The middle layer of a small servo's body carries gears above, and motor and position sensor below. x runs from the output axis toward the lead end, z from the servo's bottom face; mm.

- Covers meet it at z 11 and 28. Body 40 × 20, x −30 to 10. 2 mm screws pass through at x −27.5 and 7.5, y ±7.5.
- Output bearing 5 × 11 × 3: x 0, underside z 29.2, 193 N sideways.
- Sensor 10 across, 4.5 high, with a 4.5 bush and 3 mm shaft, hangs below on that axis. A tongue at its lower face, 6 wide and 1.2 thick, reaches x 7.5; two 1.4 mm tapping screws at y ±6.6 clamp it.
- Circuit board 17 wide: x −11 to 8.5, z 13 to 14; tabs on the lower cover hold it from below. Its two lead-end corners are cut out 3.3 × 3.3 round the case screws, and its motor end has a notch 5.8 wide and 2 deep at y 0.
- Motor 16 across: x −20.15, face z 23.8, boss 5 × 1, M1.6 screws at y ±6. Its pinion reaches z 27.6.
- First wheel: 15.9 across, x −11, z 26.3 to 27.1, on a 2 mm pin in a 3.63 bush.
- Bell-shaped wheel, bore 8.4, on a fixed 1.5 pin at x −20; its hub starts at z 33.1.
- Dry, indoors; 60,000 a year.

So many seats in one piece, at 60,000 a year, call for injection moulding; PA6-GF30 gives the stiffness. Everything draws along z, with 0.6° on most walls.

The 1.5 pin's axis lies almost over the motor shaft, so I stand it on a hood above the motor pinion. The hood is 7.8 across and stands inside the 8.4 bell. It is open toward the first wheel. The mould pin for the motor's pilot bore carries on upward to form the hood's underside, so no side core is needed. That bore is 5.04 and unbroken, because it sets the first gear centre.

The bearing is pressed on a 5.04 stub, bored for the sensor shaft. 193 N at 1.5 mm on a 5.04 × 3.36 tube gives 29 MPa. Below it the pedestal is cut flat at x −2.75 and clears the first wheel by 0.28.

The gear deck lies 2 mm below the upper seam, and the rim round it carries lips that locate the top cover.

The model, in build123d:

```python
"""Middle case."""

from math import radians, tan
from typing import NamedTuple
from build123d import *

CASE_L = 40
CASE_W = 20
LEAD_END = 10
FAR_END = LEAD_END - CASE_L
CASE_X = LEAD_END - CASE_L / 2
LOWER_SEAM, UPPER_SEAM = 11, 28
SEAM_BEVEL = 0.2
CORNER_R = 1.8
DRAFT, SHUT_OFF = 0.6, 3  # the second where steel shuts on steel
WALL = 1.2
SKIN = 0.8  # what is left behind a blind hole
LEAD_IN, INSIDE_R = 0.3, 0.4
PLAY, POCKET_PLAY, GAP = 0.05, 0.15, 0.3  # a side: at lips, round bought parts, and between what must not touch
PILOT_PLAY = 0.04
NYLON_GRIP = 0.04
INNER_W = CASE_W - 2 * WALL
INNER_END = LEAD_END - WALL
SCREW_INSET = 2.5
SCREW_Y = CASE_W / 2 - SCREW_INSET
CORNERS = [(x, y) for x in (FAR_END + SCREW_INSET, LEAD_END - SCREW_INSET) for y in (-SCREW_Y, SCREW_Y)]
SCREW_CLEAR_D = 2.1
COLUMN_D = 4


class Gear(NamedTuple):
    module: float
    teeth: int
    shift: float = 0
    pressure: float = 25
    backlash: float = 0.03

    @property
    def pitch_d(self):
        return self.module * self.teeth

    @property
    def tip_d(self):
        return self.pitch_d + 2 * self.module * (self.shift + 1)

    @property
    def root_d(self):
        return self.pitch_d + 2 * self.module * (self.shift - 1.25)


FIRST_SHIFT, FIRST_PRESSURE, SHIFT, LAST_SHIFT = 0.45, 20, 0.2, 0.1
CLOSE_BACKLASH, FIRST_BACKLASH = 0.01, 0.05  # off each tooth
MOTOR_PINION = Gear(0.3, 9, FIRST_SHIFT, FIRST_PRESSURE, CLOSE_BACKLASH)
WHEEL_A = Gear(0.3, 52, -FIRST_SHIFT, FIRST_PRESSURE, FIRST_BACKLASH)
PINION_B, WHEEL_C = Gear(0.4, 9, SHIFT, backlash=CLOSE_BACKLASH), Gear(0.4, 36, -SHIFT, backlash=CLOSE_BACKLASH)
PINION_C, OUTPUT_WHEEL = Gear(0.5, 11, LAST_SHIFT, backlash=CLOSE_BACKLASH), Gear(0.5, 33, -LAST_SHIFT, backlash=CLOSE_BACKLASH)
MIDDLE_X = -(OUTPUT_WHEEL.pitch_d + PINION_C.pitch_d) / 2
SECOND_X = MIDDLE_X - (WHEEL_C.pitch_d + PINION_B.pitch_d) / 2
MOTOR_X = MIDDLE_X - (WHEEL_A.pitch_d + MOTOR_PINION.pitch_d) / 2
WHEEL_A_W = 0.8
WHEEL_C_W = 2.8
OUTPUT_W = 5.4
BELL_HUB_L = 1.5
TRAY_DEPTH = 2
DECK_TOP = UPPER_SEAM - TRAY_DEPTH
END_FLOAT = 0.1
FACE_GAP = 0.4
BUSH_D = 3.6
BUSH_L = 1.8
BUSH_PROUD = 0.2
PINION_A_L = 2.8
GEAR_A_Z = DECK_TOP + BUSH_PROUD + END_FLOAT
OUTPUT_Z = PINION_C_Z = GEAR_A_Z + PINION_A_L + END_FLOAT
PINION_C_L = OUTPUT_W + FACE_GAP + WHEEL_C_W
GEAR_C_TOP = PINION_C_Z + PINION_C_L
TOP_BUSH_Z = GEAR_C_TOP + END_FLOAT
PINION_B_Z = OUTPUT_Z + OUTPUT_W - BELL_HUB_L
SECOND_PIN_D = 1.5
SECOND_PIN_L = 9.8
PIN_FLOAT = 0.15
PIN_GRIP = 0.015
PIN_TOP = TOP_BUSH_Z + BUSH_L - PIN_FLOAT
SECOND_PIN_Z = PIN_TOP - SECOND_PIN_L
LOWER_BEARING = (5, 11, 3)
LOWER_STUB_D = LOWER_BEARING[0] + NYLON_GRIP
POCKET_W, OUTPUT_POCKET_D = 17.2, 17.9
BUSH_BOSS_D, PIN_BOSS_D = 6, 4
DECK_T, MOTOR_DECK_T = 1.8, 2.2
DECK_Z = DECK_TOP - DECK_T
LIP_T, LIP_H, LIP_REACH = 0.8, 0.9, 6
TRAY_W = POCKET_W - 2 * (PLAY + LIP_T)
HOOD_D, HOOD_H, HOOD_FRONT_X = 7.8, 5, -19.3
HOOD_ROOF_Z = UPPER_SEAM + WHEEL_A_W + GAP  # wheel A passes over the rim and under this roof
PEDESTAL_D, PEDESTAL_H, BEARING_SHOULDER_D, PEDESTAL_FLAT_X = 8.4, 2.6, 6.4, -2.75
BAY_START_X, PARTITION_T = -14, 1.1
MOTOR_D = 16
MOTOR_BOSS_D = 5
MOTOR_BOSS_H = 1
MOTOR_SCREW_CLEAR_D = 1.8
MOTOR_SCREW_Y = 6
MOTOR_Z = DECK_TOP - MOTOR_DECK_T
MOTOR_PILOT_D = MOTOR_BOSS_D + PILOT_PLAY  # sets the first mesh
MOTOR_SCREWS = [(MOTOR_X, -MOTOR_SCREW_Y), (MOTOR_X, MOTOR_SCREW_Y)]
POT_D = 10
POT_H = 4.5
POT_BUSH_D = 4.5
POT_BUSH_H = 1.2
POT_SHAFT_HOLE_D = 3.3
POT_PROUD = 0.2
POT_TONGUE_W = 6
POT_TONGUE_T = 1.2
POT_TONGUE_REACH = 7.5
POT_RING_T, POT_SCREW_Y, POT_PILOT_D, POT_BOSS_D = 1.1, 6.6, 1.2, 3.2
POT_SCREWS = [(0, -POT_SCREW_Y), (0, POT_SCREW_Y)]
POT_Z = DECK_Z - POT_H
BOARD_Z = 13
BOARD_T = 1
LEDGE_XS, LEDGE_L, LEDGE_W = (-9.8, 3), 1, 1.1
BASE = (Align.CENTER, Align.CENTER, Align.MIN)
HANG = (Align.CENTER, Align.CENTER, Align.MAX)


def level(z, down=False):
    """The plane at height z; what is drawn on it is extruded up, or down."""
    return Plane((0, 0, z), x_dir=(1, 0, 0), z_dir=(0, 0, -1 if down else 1))


def lean(depth):
    return depth * tan(radians(DRAFT))


def discs(d, z, places=((0, 0),), down=False):
    with BuildSketch(level(z, down)) as sketch:
        with Locations(*places):
            Circle(d / 2)
    return sketch.sketch


def case_outline(z, down=False):
    """The case is widest at the lower seam and leans in from there."""
    inset = lean(abs(z - LOWER_SEAM))
    with BuildSketch(level(z, down)) as sketch:
        with Locations((CASE_X, 0)):
            RectangleRounded(CASE_L - 2 * inset, CASE_W - 2 * inset, CORNER_R - inset)
    return sketch.sketch


def inner_outline(start_x, down=False):
    """The room inside the walls at the lower seam."""
    with BuildSketch(level(LOWER_SEAM, down)) as sketch:
        with Locations(((start_x + INNER_END) / 2, 0)):
            Rectangle(INNER_END - start_x, INNER_W)
    return sketch.sketch


def corner_posts(r, z, down=False, corners=CORNERS):
    """Posts that fill the corners to within r of the screws, and end inside the walls."""
    with BuildSketch(level(z, down)) as sketch:
        add(corner_squares(r, corners))
        with Locations((CASE_X, 0)):
            Rectangle(CASE_L - 2 * SKIN, CASE_W - 2 * SKIN, mode=Mode.INTERSECT)
    return sketch.sketch


def corner_squares(r, corners=CORNERS):
    """At each corner of the case, all that lies within r of its screw or further out."""
    with BuildSketch() as sketch:
        for x, y in corners:
            with Locations((x + (r if x > CASE_X else -r), y + (r if y > 0 else -r))):
                RectangleRounded(4 * r, 4 * r, r)
    return sketch.sketch


def seat(d, depth):
    """A flat-bottomed bore with a lead-in, at the current locations."""
    Cylinder(d / 2, depth, align=HANG, mode=Mode.SUBTRACT)
    Cone(d / 2, d / 2 + LEAD_IN, LEAD_IN, align=HANG, mode=Mode.SUBTRACT)


def edges_at(part, z):
    return part.edges().filter_by(lambda edge: all(abs((edge @ t).Z - z) < 0.01 for t in (0, 0.5)))


def pinion_room():
    """The motor's pilot bore, and above it the room for its pinion, up to the hood's roof."""
    with BuildPart() as room:
        with Locations(Pos(MOTOR_X, 0) * level(MOTOR_Z, down=True)):
            Cylinder(MOTOR_PILOT_D / 2, MOTOR_BOSS_H, align=HANG)
            Cone(MOTOR_PILOT_D / 2, MOTOR_PILOT_D / 2 + LEAD_IN, LEAD_IN, align=HANG)
        extrude(discs(MOTOR_PILOT_D, MOTOR_Z + MOTOR_BOSS_H, [(MOTOR_X, 0)]), HOOD_ROOF_Z - MOTOR_Z - MOTOR_BOSS_H, taper=SHUT_OFF)
    return room.part


height = UPPER_SEAM - LOWER_SEAM
motor_bore_d = MOTOR_D + 2 * POCKET_PLAY + 2 * lean(MOTOR_Z - LOWER_SEAM)
stub_l = LOWER_BEARING[2]
with BuildPart() as case:
    extrude(case_outline(LOWER_SEAM), height, taper=DRAFT)
    chamfer(edges_at(case, LOWER_SEAM) + edges_at(case, UPPER_SEAM), SEAM_BEVEL)
    # Tray for the gears, widened round wheel A
    with BuildSketch(level(UPPER_SEAM, down=True)):
        with Locations((SECOND_X / 2, 0)):
            SlotCenterToCenter(-SECOND_X, TRAY_W)
    extrude(amount=TRAY_DEPTH, taper=DRAFT, mode=Mode.SUBTRACT)
    extrude(discs(WHEEL_A.tip_d + 2 * GAP, UPPER_SEAM, [(MIDDLE_X, 0)], down=True), TRAY_DEPTH, taper=DRAFT, mode=Mode.SUBTRACT)
    # Bay for potentiometer and board, screw columns, and the motor's pocket behind a partition
    bay_h = DECK_Z - LOWER_SEAM
    extrude(inner_outline(BAY_START_X), bay_h, taper=DRAFT, mode=Mode.SUBTRACT)
    fillet(edges_at(case, DECK_Z), INSIDE_R)
    extrude(corner_posts(COLUMN_D / 2 + lean(bay_h), DECK_Z, down=True, corners=CORNERS[2:]), bay_h, taper=DRAFT)
    with BuildSketch(level(DECK_Z, down=True)):
        with Locations((MOTOR_X, 0)):
            Circle(motor_bore_d / 2 + PARTITION_T)
        with Locations((BAY_START_X - WALL, 0)):
            Rectangle(MOTOR_D, CASE_W, align=(Align.MIN, Align.CENTER), mode=Mode.INTERSECT)
    extrude(amount=bay_h, taper=DRAFT)
    extrude(discs(motor_bore_d, LOWER_SEAM, [(MOTOR_X, 0)]), MOTOR_Z - LOWER_SEAM, taper=DRAFT, mode=Mode.SUBTRACT)
    # Ribs that the board lies under
    rib_h = DECK_Z - BOARD_Z - BOARD_T
    with BuildSketch(level(DECK_Z, down=True)):
        with Locations(*[(x, side * (INNER_W - LEDGE_W) / 2) for x in LEDGE_XS for side in (-1, 1)]):
            Rectangle(LEDGE_L + 2 * lean(rib_h), LEDGE_W + 4 * lean(rib_h))
    extrude(amount=rib_h, taper=DRAFT)
    # Potentiometer pocket: a ring with a gap for the tongue, and two screw bosses that join the walls
    ring_h = POT_H - POT_PROUD
    extrude(discs(POT_D + 2 * POCKET_PLAY + 2 * POT_RING_T, DECK_Z, down=True), ring_h, taper=DRAFT)
    with BuildSketch(level(DECK_Z, down=True)):
        Rectangle(POT_BOSS_D, CASE_W - 2 * SKIN)
    extrude(amount=ring_h, taper=DRAFT)
    extrude(discs(POT_D + 2 * POCKET_PLAY + 2 * lean(ring_h), DECK_Z - ring_h), ring_h, taper=DRAFT, mode=Mode.SUBTRACT)
    with Locations((POT_TONGUE_REACH / 2, 0, POT_Z)):
        Box(POT_TONGUE_REACH, POT_TONGUE_W + 2 * POCKET_PLAY, POT_TONGUE_T + GAP, align=BASE, mode=Mode.SUBTRACT)
    extrude(discs(POT_PILOT_D, DECK_Z - ring_h, POT_SCREWS), ring_h, taper=DRAFT, mode=Mode.SUBTRACT)
    # Pedestal for the lower bearing, flatted to pass wheel A; the potentiometer's bush is centred in the same bore
    for d, top in ((PEDESTAL_D, DECK_TOP + PEDESTAL_H), (BEARING_SHOULDER_D, OUTPUT_Z)):
        with BuildSketch(level(DECK_TOP)):
            Circle(d / 2)
            with Locations((PEDESTAL_FLAT_X, 0)):
                Rectangle(d, d, align=(Align.MAX, Align.CENTER), mode=Mode.SUBTRACT)
        extrude(amount=top - DECK_TOP, taper=DRAFT)
    extrude(discs(LOWER_STUB_D, OUTPUT_Z), stub_l)
    chamfer(edges_at(case, OUTPUT_Z + stub_l), LEAD_IN)
    depth = OUTPUT_Z + stub_l - DECK_Z
    extrude(discs(POT_SHAFT_HOLE_D + 2 * lean(depth), DECK_Z), depth, taper=DRAFT, mode=Mode.SUBTRACT)
    with Locations(level(DECK_Z, down=True)):
        seat(POT_BUSH_D + PILOT_PLAY, POT_BUSH_H + END_FLOAT)
    # Seat of the middle pin's bush
    with BuildSketch(level(DECK_Z, down=True)):
        with Locations((MIDDLE_X, 0)):
            Circle(BUSH_BOSS_D / 2)
        with Locations((MOTOR_X, 0)):
            Circle(motor_bore_d / 2 + PARTITION_T / 2, mode=Mode.SUBTRACT)
    extrude(amount=SKIN)
    with Locations((MIDDLE_X, 0, DECK_TOP)):
        seat(BUSH_D, BUSH_L - BUSH_PROUD)
    # Hood over the motor pinion, open toward wheel A; the second pin's boss overhangs only the pilot bore, which stays whole
    hood_top = PINION_B_Z - END_FLOAT
    with BuildSketch(level(DECK_TOP)):
        with Locations((SECOND_X, 0)):
            Circle(HOOD_D / 2)
        with Locations((HOOD_FRONT_X, 0)):
            Rectangle(HOOD_D, HOOD_D, align=(Align.MIN, Align.CENTER), mode=Mode.SUBTRACT)
    extrude(amount=HOOD_H, taper=DRAFT)
    extrude(discs(PIN_BOSS_D + 2 * lean(hood_top - HOOD_ROOF_Z), HOOD_ROOF_Z, [(SECOND_X, 0)]), hood_top - HOOD_ROOF_Z, taper=DRAFT)
    add(pinion_room(), mode=Mode.SUBTRACT)
    with Locations((SECOND_X, 0, hood_top)):
        seat(SECOND_PIN_D - PIN_GRIP, hood_top - SECOND_PIN_Z)
    # Lips that locate the top cover
    for x, d, side in ((0, OUTPUT_POCKET_D, 1), (SECOND_X, POCKET_W, -1)):
        with BuildSketch(level(UPPER_SEAM)):
            with Locations((x, 0)):
                Circle(d / 2 - PLAY)
                Circle(d / 2 - PLAY - LIP_T, mode=Mode.SUBTRACT)
            with Locations((x + side * (d / 2 - LIP_REACH / 2), 0)):
                Rectangle(LIP_REACH, CASE_W, mode=Mode.INTERSECT)
        extrude(amount=LIP_H)
        rim = edges_at(case, UPPER_SEAM + LIP_H).filter_by(GeomType.CIRCLE)
        chamfer(rim.filter_by(lambda edge: abs(edge.radius - d / 2 + PLAY) < 0.01), LEAD_IN)
    # Screw holes
    extrude(discs(MOTOR_SCREW_CLEAR_D, MOTOR_Z, MOTOR_SCREWS), MOTOR_DECK_T, mode=Mode.SUBTRACT)
    extrude(discs(SCREW_CLEAR_D + 2 * lean(height), LOWER_SEAM, CORNERS), height, taper=DRAFT, mode=Mode.SUBTRACT)

result = case.part
```
